This ring hangs a 20 kg oil diffusion pump under a vacuum chamber and seals against a copper gasket. It must mate with CF160: 203 mm across, 22 mm thick, 157 mm bore, 20 bolt holes of 8.4 mm on a 181 mm circle. The gasket lies in a 171.4 mm recess, on a knife edge at 166.1 mm diameter. The edge stands 0.65 mm below the face and has a 20 degree flank.

From below comes the pump's stainless neck, 157 mm inside and 160 mm outside. Its end stands 10 mm below the sealing face, and the joint must hold high vacuum. No slit may trap air on the vacuum side.

In leak tests, helium has to reach the gasket's outer edge from two opposite sides with all bolts tight. Air presses from outside with 1 bar; oil vapour reaches the inside. We need 300 a year.

One side has to cut into copper and the other has to join a thin neck. The flange is turned from a ring of 304L, which is harder than the gasket and welds to the stainless neck. The knife edge is finished last, so that earlier work can't nick it.

A socket 160.5 mm wide runs 12 mm in from the back and leaves 0.25 mm round the neck. The neck's end meets the socket's step flush with the 157 mm bore. The weld can therefore be made from inside, and the slit behind it opens to the air, not to the vacuum.

Two opposite grooves, 1.6 mm wide and 0.8 mm deep, run from the recess to the rim. Without them, flange faces that touch would keep helium from the gasket. The nearest bolt holes lie 9 degrees to each side, half a hole pitch, so the grooves pass between bolts. The outer edges have 0.8 mm chamfers.

The part in CadQuery (millimetres):

```python
"""Inlet flange."""

from math import radians, tan
import cadquery as cq

WALL = 1.52
WELD_GAP = 0.25
CF_D, CF_T, CF_EDGE = 203, 22, 0.8
CF_CIRCLE, CF_HOLES, CF_HOLE = 181, 20, 8.4
RECESS_R, KNIFE_R, KNIFE_DROP, KNIFE_ANGLE, RECESS_FLOOR = 85.7, 83.05, 0.65, 20, 1.2
LEAK_W, LEAK_DEPTH = 1.587, 0.8
NECK_R = 78.5
NECK_TOP = -10
VALLEY = -KNIFE_DROP - (RECESS_R - 0.3 - KNIFE_R) * tan(radians(KNIFE_ANGLE))  # its corner is broken 0.3
KNIFE = [(RECESS_R, 0), (RECESS_R, VALLEY + 0.3), (RECESS_R - 0.3, VALLEY), (KNIFE_R, -KNIFE_DROP), (KNIFE_R - 0.2, -RECESS_FLOOR), (NECK_R, -RECESS_FLOOR)]
FLANGE_SOCKET = [(NECK_R, NECK_TOP), (NECK_R + WALL + WELD_GAP, NECK_TOP), (NECK_R + WALL + WELD_GAP, -CF_T)]
FLANGE_OUT = [(CF_D / 2 - CF_EDGE, 0), (CF_D / 2, -CF_EDGE), (CF_D / 2, CF_EDGE - CF_T), (CF_D / 2 - CF_EDGE, -CF_T)]

leak_x = (RECESS_R + CF_D / 2) / 2

result = (
    cq.Workplane("XZ")
    .polyline(FLANGE_OUT + (KNIFE + FLANGE_SOCKET)[::-1])
    .close()
    .revolve(360, (0, 0, 0), (0, 1, 0))
    .copyWorkplane(cq.Workplane("XY"))
    .polarArray(CF_CIRCLE / 2, 180 / CF_HOLES, 360, CF_HOLES)
    .hole(CF_HOLE)
    .copyWorkplane(cq.Workplane("XY"))
    .pushPoints([(leak_x, 0), (-leak_x, 0)])
    .rect(CF_D / 2 - RECESS_R + 1, LEAK_W)
    .cutBlind(-LEAK_DEPTH)
)
```
